Cover the elbow-joint side of the robot's upper arm. The arm's core is a 12 mm plate with two round ends of 37 mm radius, 220 mm apart, and a 48 mm wide middle. Measure from the elbow axis at the plate's mid-plane.

On your side the elbow joint, 71.9 mm across, stands out of the plate. A fixed ring, 82 mm across, begins on it at 58 mm, and your part should run up to that ring. At the shoulder end, screw heads stand 9 mm from the mid-plane. The plate has 3.4 mm holes 62 and 158 mm from the elbow axis, 14 mm either side of the centre line. The opposite cover meets yours at the mid-plane and takes the threads of 2.9 × 25 mm tapping screws, which you insert from your side.

The arm works beside people, so no proud screw heads. Quantity: 20 a year.

A shallow dish with a tall barrel at one end would need a deep mould; at 20 a year it is printed in PA12 and painted.

The dish has round ends of 46 mm radius and is waisted to 76 mm. Its floor is 14 mm from the mid-plane outside and 11.5 mm inside, so it clears the shoulder's screw heads by 2.5 mm. The outer edge is rounded by 8 mm for people's hands.

The barrel is 82 mm across, like the ring it meets, and ends at 58 mm. Its 77 mm bore leaves about 2.5 mm round the joint. Walls are 2.5 mm.

Four bosses stand on the plate. Each has 4 mm of material under the screw head, then a 6.4 mm recess, so the heads lie sunk. A 25 mm screw then passes 4 mm of boss and 12 mm of plate, and leaves 9 mm for thread.

The model, in CadQuery:

```python
"""Upper arm cover.

The elbow axis is x = y = 0 and the shoulder lies toward +x. The plate's mid-plane is z = 22; the cover lies below it, and its barrel points down to z = -36.
"""

import cadquery as cq

CLEAR = {3: 3.4}
SEAT, PLATE = 16, 12
BEARING_TOP = -24.5
BEARING = (30, 55, 10)
SEAL_W = 4
MIDDLE = SEAT + PLATE / 2
CAP_FACE = BEARING_TOP - BEARING[2] - SEAL_W
DUST_T = 2.5
UPPER_ARM = 220
COVER_WALL = 2.5
UPPER_R, UPPER_WAIST, UPPER_LOW, BARREL_R = 46, 38, 8, 41
BARREL_END = CAP_FACE + DUST_T


def upper_arm_body(wall):
    """The upper arm's outside, or with a wall the room in it: round at both axes and waisted between them."""
    r, waist, half = UPPER_R - wall, UPPER_WAIST - wall, UPPER_ARM / 2
    flank = (half**2 + waist**2 - r**2) / (2 * (r - waist))
    x, y = r * half / (r + flank), r * (flank + waist) / (r + flank)
    return (
        cq.Workplane("XY", origin=(0, 0, UPPER_LOW + wall))
        .moveTo(x, y)
        .threePointArc((-r, 0), (x, -y))
        .threePointArc((half, -waist), (UPPER_ARM - x, -y))
        .threePointArc((UPPER_ARM + r, 0), (UPPER_ARM - x, y))
        .threePointArc((half, waist), (x, y))
        .close()
        .extrude(MIDDLE - UPPER_LOW - wall)
        .faces("<Z")
        .edges()
        .fillet(8 - wall)
    )


barrel = cq.Workplane("XY", origin=(0, 0, BARREL_END)).circle(BARREL_R).extrude(SEAT - BARREL_END)
bore = cq.Workplane("XY", origin=(0, 0, BARREL_END)).circle(BARREL_R - COVER_WALL).extrude(SEAT - BARREL_END)

# Bosses from the link plate's face out to the cover's wall: the heads lie sunk in the cover
bosses = (
    cq.Workplane("XY", origin=(UPPER_ARM / 2, 0, SEAT))
    .rarray(96, 28, 2, 2)
    .circle(5)
    .extrude(-(SEAT - UPPER_LOW - 1))
)
underside = cq.Workplane("XY", origin=(UPPER_ARM / 2, 0, UPPER_LOW)).workplane(invert=True)

result = (
    upper_arm_body(0)
    .union(barrel)
    .cut(bore)
    .cut(upper_arm_body(COVER_WALL))
    .union(bosses)
    .copyWorkplane(underside)
    .rarray(96, 28, 2, 2)
    .cboreHole(CLEAR[3], 6.4, SEAT - UPPER_LOW - 4, depth=SEAT - UPPER_LOW)
)
```
